On a panel loader, two small air cylinders push a bar down onto a board's surface, and a link is needed between each piston rod and the bar. The piston rod ends in an M6 thread 16 mm long, whose root is 121 mm above the bar's top, and a lock nut 3.2 mm thick goes on it; from below, an M6 screw comes 11 mm out of the bar on the same axis. Each cylinder pushes with 121 N over a stroke of 50 mm, and 80 links are made a year.

The link is a round rod with a thread in each end and two spanner flats at its middle. The distance of 121 mm, less 4 mm for the lock nut and a little play, makes it 117 mm long.

Both M6 threads are 14 mm deep. The piston's thread enters by 16 - 4 = 12 mm and the bar's screw by 11 mm, so neither bottoms before the joint is tight. The lock nut then fixes the rod's height, which lets the fitter level the bar between the two cylinders.

A bright bar of 12 mm leaves 3 mm of wall round each thread. There 121 N gives 1.4 MPa, so strength doesn't settle the material, and I take 6061-T6 for its low mass on a moving gripper. Each end is faced, chamfered 0.5 mm and tapped. A plain round outside leaves a spanner nothing to hold: the rod turns with the lock nut and with the bar's screw, and at 5 N m a grip on 12 mm would have to hold back 830 N. So the rod has two milled flats, 10 mm across and 10 mm long, at the middle of its length, where it is solid; the rest of the outside is not machined.

The part in OpenSCAD (millimetres):

```openscad
// Peel rod.

$fn = 96;

eps = 0.01;
PITCH = 1;  // ISO 261 coarse thread, M6
LEAD_IN = 0.5;
PROFILE = 60;
FRAME_Z = 548;
FRAME_TOP = FRAME_Z + PROFILE / 2;
PEEL_BAR = [980, 16, 16];
PEEL_Z = 404;
PEEL_TAB = [130, 40, 5];
PEEL_ROD_D = 12;
PEEL_THREAD_D = 6;
PEEL_THREAD = 14;
PEEL_FLATS = [10, 10];  // for a spanner: across the flats, and their length
CYLINDER_NECK = 22;
PEEL_DRAWN = 20;  // how far the pistons stand out; drawn in, the bar clears a sheet that presses the vacuum bars right up
PEEL_ROD_L = FRAME_TOP + PEEL_TAB[2] - CYLINDER_NECK - 4 - PEEL_DRAWN - PEEL_Z - PEEL_BAR[2];

module chamfered_rod(d, length, c) {
    r = d / 2;
    rotate_extrude()
        polygon([
            [0, 0], [r - c, 0], [r, c],
            [r, length - c], [r - c, length], [0, length]
        ]);
}

// A hole that ends in the drill's point.
module drill_blind(d, depth) {
    rotate_extrude()
        polygon([[0, -eps], [d / 2, -eps], [d / 2, depth], [0, depth + 0.3 * d]]);
}

// A blind thread; its tap drill goes three pitches deeper.
module tap_blind(d, depth) {
    translate([0, 0, -eps])
        cylinder(d = d, h = depth + eps);
    drill_blind(d - PITCH, depth + 3 * PITCH);
}

difference() {
    chamfered_rod(PEEL_ROD_D, PEEL_ROD_L, LEAD_IN);

    tap_blind(PEEL_THREAD_D, PEEL_THREAD);
    translate([0, 0, PEEL_ROD_L])
        mirror([0, 0, 1])
            tap_blind(PEEL_THREAD_D, PEEL_THREAD);

    for (side = [-1, 1])
        translate([side * (PEEL_FLATS[0] + PEEL_ROD_D) / 2, 0, PEEL_ROD_L / 2])
            cube([PEEL_ROD_D, PEEL_ROD_D, PEEL_FLATS[1]], center = true);
}
```
